When the truck drives fully under a pallet, the pallet's end boards close a hinged sheet flap against the heel wall. Please design what takes the push behind that flap, one on each side, 600 a year.

Measure from the wall's front face, the floor and the truck's centreline. The end boards lie 100 to 144 mm high. The closed flap covers 228 to 342 mm from the centreline, and its back face then stands 12.0 mm off the wall at a height of 101 mm and 12.4 mm at 151 mm. A 12 mm switch sits behind it, 260 mm out and 170 mm high, with its face 10.5 mm off the wall; it must never be struck. The fork's top is 85 mm high. One side may take the truck's full pull, 1.8 kN.

The push has to reach the wall before the flap reaches the switch. A solid block does that with no moving parts: 12 mm thick, it fills the space behind the closed flap and stands 1.5 mm prouder than the switch.

It is a 50 × 50 mm square of S235, cut by laser from 12 mm plate, welded to the wall and coated with it. Centred 126 mm up, it spans 101 to 151 mm. That covers nearly the full height of the pallet's boards, stays 16 mm above the fork and leaves 13 mm below the switch.

Over 50 × 43 mm of board, 1.8 kN presses at about 0.8 MPa, which wood bears easily. The corners have a 6 mm radius. The block is symmetrical, so either side and any way up will do.

CAD program (CadQuery, mm):

```python
"""Pallet stop, drawn about its own middle: z = 0 is the wall's front face, and z points toward the pallet."""

import cadquery as cq

PALLET_STOP = 50
PALLET_STOP_T = 12

length = PALLET_STOP
width = PALLET_STOP
height = PALLET_STOP_T
r = 6

result = (
    cq.Workplane("XY")
    .rect(length, width)
    .extrude(height)
    .edges("|Z")
    .fillet(r)
)
```
